At each end of an oil cooler's core, one piece gathers six flat aluminium tubes and joins them to a welded-on tank that holds oil at up to 10 bar and 130 °C. From the middle of its core-side face, the tubes (48 x 3.5 mm, half-round sides) lie at heights of ±5, ±15 and ±25 and reach 5 mm inward, all entering at once; side plates lap onto its top and bottom at ±36.25; and the tank's rim starts 8.2 mm inward, 51 x 64.5 mm inside with 8.5 mm corners. At one end of the core, a 3 mm partition, 52.3 mm wide, stands at mid-height with its edge 3.3 mm inward and must seal there, and 40,000 pieces are needed a year.

The piece is a tray: a slotted floor for the tubes and a rim that meets the tank. It is drawn from 4 mm clad 3003 brazing sheet, so one furnace pass seals all six tubes. I estimate 32 MPa at 10 bar, against 40 for plain 3003 after brazing; a pressure test must confirm it.

The rim is 8 mm deep, which leaves a 0.2 gap to the tank for a butt weld, and its inside is flush with the tank's.

Slots are 48.1 x 3.6, or 0.05 of play a side, which braze can fill. Six tubes must enter together, so a 45° funnel 0.6 deep is coined round each slot on the core side.

A groove 0.7 deep and 3.1 wide crosses the floor and climbs both rims. It locates the partition and gives its braze a joint on three sides; at the other end it stays empty, so one piece serves both. The slots are cut after drawing, which would otherwise distort them.

The part in FreeCAD (millimetres):

```python
"""Header, lying on its core-side face: the brief's heights run along y, and z points inward, into the tank."""

import FreeCAD as App
import Part
from FreeCAD import Vector

TUBES, TUBE_PITCH = 6, 10
TUBE_W = 48
TUBE_H = 3.5
TUBE_Z = [(i - (TUBES - 1) / 2) * TUBE_PITCH for i in range(TUBES)]
BRAZE_GAP = 0.05
OUTER_FIN_H = 8
STACK_H = (TUBES - 1) * TUBE_PITCH + TUBE_H + 2 * OUTER_FIN_H  # between the side plates
PLATE_T = 1.5
TOP_Z = STACK_H / 2 + PLATE_T
HEADER_DEPTH = 8
HEADER_W, HEADER_H, HEADER_CORNER = 59, 2 * TOP_Z, 12.5
HEADER_T, HEADER_BEND, TANK_T = 4, 1.5, 3.5
TANK_INSET = HEADER_T - TANK_T  # the walls are flush inside
TANK_W = HEADER_W - 2 * TANK_INSET
SLOT_LEAD = 0.6  # a coined funnel leads each tube into its slot
BORE_W = TANK_W - 2 * TANK_T
PARTITION_T, GROOVE = 3, 0.7  # it splits the tubes three and three, and stands in a groove in floor and rims

SLOT_R = TUBE_H / 2 + BRAZE_GAP
SLOT_END = (TUBE_W - TUBE_H) / 2  # the centre of a slot's round end


def cup(width, height, depth, corner, bottom_radius):
    """The solid form of a drawn cup that stands on z = 0."""
    body = Part.makeBox(width, height, depth, Vector(-width / 2, -height / 2, 0))
    upright = [e for e in body.Edges if abs(e.Vertexes[0].Z - e.Vertexes[1].Z) > 1e-6]
    body = body.makeFillet(corner, upright)
    bottom = [e for e in body.Edges if all(abs(v.Z) < 1e-6 for v in e.Vertexes)]
    return body.makeFillet(bottom_radius, bottom)


def slot_funnels():
    """What the header's die coins round the slots, on the core's side."""
    mouth = SLOT_R + SLOT_LEAD
    profile = Part.makePolygon([
        Vector(-SLOT_END, -mouth, 0),
        Vector(-SLOT_END, mouth, 0),
        Vector(-SLOT_END, SLOT_R, SLOT_LEAD),
        Vector(-SLOT_END, -SLOT_R, SLOT_LEAD),
        Vector(-SLOT_END, -mouth, 0),
    ])
    middle = Part.Face(profile).extrude(Vector(2 * SLOT_END, 0, 0))
    centre, up = Vector(SLOT_END, 0, 0), Vector(0, 0, 1)
    right = Part.makeCone(mouth, SLOT_R, SLOT_LEAD, centre, up, 180).rotated(centre, up, -90)
    left = right.rotated(Vector(0, 0, 0), up, 180)
    funnel = middle.multiFuse([right, left]).removeSplitter()
    return [funnel.translated(Vector(0, z, 0)) for z in TUBE_Z]


def partition_groove(height=HEADER_DEPTH):
    """What the header's punch coins across the floor and up both rims."""
    side, floor, bend = BORE_W / 2 + GROOVE, HEADER_T - GROOVE, HEADER_BEND + GROOVE
    width = PARTITION_T + 2 * BRAZE_GAP
    groove = Part.makeBox(2 * side, width, height - floor, Vector(-side, -width / 2, floor))
    bends = [
        e for e in groove.Edges
        if all(abs(v.Z - floor) < 1e-6 for v in e.Vertexes)
        and abs(e.Vertexes[0].X - e.Vertexes[1].X) < 1e-6
    ]
    return groove.makeFillet(bend, bends)


inside = cup(
    BORE_W,
    HEADER_H - 2 * HEADER_T,
    HEADER_DEPTH - HEADER_T,
    HEADER_CORNER - HEADER_T,
    HEADER_BEND,
).translated(Vector(0, 0, HEADER_T))

lower_left, lower_right = Vector(-SLOT_END, -SLOT_R, 0), Vector(SLOT_END, -SLOT_R, 0)
upper_left, upper_right = Vector(-SLOT_END, SLOT_R, 0), Vector(SLOT_END, SLOT_R, 0)
outline = Part.Wire([
    Part.LineSegment(lower_left, lower_right).toShape(),
    Part.Arc(lower_right, Vector(SLOT_END + SLOT_R, 0, 0), upper_right).toShape(),
    Part.LineSegment(upper_right, upper_left).toShape(),
    Part.Arc(upper_left, Vector(-SLOT_END - SLOT_R, 0, 0), lower_left).toShape(),
])
slot = Part.Face(outline).extrude(Vector(0, 0, HEADER_DEPTH))
slots = [slot.translated(Vector(0, z, 0)) for z in TUBE_Z]

header = (
    cup(HEADER_W, HEADER_H, HEADER_DEPTH, HEADER_CORNER, HEADER_BEND + HEADER_T)
    .cut(inside)
    .cut(slot_funnels())
    .cut(partition_groove())
    .cut(slots)
    .removeSplitter()
)

result = header
Part.show(result)
```
